Seventy of these sheets make the 24.5 mm high core of a gimbal motor's stator, so 56,000 are needed a year.

All sizes are from the motor's axis:

- The core is bonded on an 81.9 mm cylinder with a flat 40.15 mm from the axis, which must stop it turning under 8.5 N m.
- Magnets turn round it, with their inner faces on a 101 mm circle. The running gap should be 0.5 mm.
- It carries 36 coils, one on each tooth, between 43.8 and 48.4 mm radius. Each is 1.4 mm thick and is wound in place from 0.475 mm wire. The slot walls get 0.2 mm of insulation.
- Each tooth carries up to 0.125 mWb, alternating at up to 115 Hz.
- The winding reaches about 110 °C.

At 56,000 a year a progressive die pays, and it repeats the slots exactly. The sheet is 0.35 mm M270-35A: thin enough to keep eddy losses low at 115 Hz, and 70 of them give the 24.5 mm.

The outside is 100 mm, for the 0.5 mm gap. The bore is 82 mm with a flat at 40.2 mm, which keys the core.

The teeth are 3.2 mm wide with parallel sides, so the iron is loaded evenly: 0.125 mWb / (3.2 × 24.5 mm²) = 1.6 T, near the useful limit. Behind the slots about 2.4 mm of yoke carries half of that flux, at 1.0 T.

At the coils' inner end a slot is about 4.4 mm wide. Two coil sides and their insulation take 3.2 mm. The teeth widen at the gap to gather flux, and leave a 2 mm mouth, through which 0.475 mm wire can be wound. The slots' inner corners have 0.3 mm radii.

CAD program (CadQuery, mm):

```python
"""Stator lamination."""

import math
import cadquery as cq

TEETH, STATOR_D, YOKE_D, STATOR_BORE, KEY_FLAT = 36, 100, 87, 82, 40.2
TOOTH_W, TIP_FROM, TIP_T, SLOT_MOUTH, SLOT_R = 3.2, 48.7, 0.8, 2, 0.3
SHEET = 0.35
COIL_FROM = 43.8


def stator_slot():
    """The slot that lies after the tooth on +X; its mouth runs on past the stator's rim."""
    half = 180 / TEETH
    c, s = math.cos(math.radians(half)), math.sin(math.radians(half))
    flank = [
        (x * c + TOOTH_W / 2 * s, TOOTH_W / 2 * c - x * s)
        for x in (math.sqrt(YOKE_D**2 - TOOTH_W**2) / 2, TIP_FROM)
    ]
    side = flank + [
        (STATOR_D / 2 - TIP_T, -SLOT_MOUTH / 2),
        (STATOR_D / 2 + 0.3, -SLOT_MOUTH / 2),
    ]
    corners = side + [(x, -y) for x, y in reversed(side)]
    return (
        cq.Workplane("XY")
        .transformed(rotate=(0, 0, half))
        .polyline(corners)
        .close()
        .extrude(SHEET)
        .edges("|Z")
        .filter(lambda e: math.hypot(e.Center().x, e.Center().y) < COIL_FROM)
        .fillet(SLOT_R)
    )


key_y = math.sqrt((STATOR_BORE / 2) ** 2 - KEY_FLAT**2)
slots = cq.Workplane("XY").polarArray(0, 0, 360, TEETH).eachpoint(stator_slot().val())

lamination = (
    cq.Workplane("XY")
    .circle(STATOR_D / 2)
    .moveTo(KEY_FLAT, key_y)
    .threePointArc((-STATOR_BORE / 2, 0), (KEY_FLAT, -key_y))
    .close()
    .extrude(SHEET)
    .cut(slots)
)

result = lamination
```
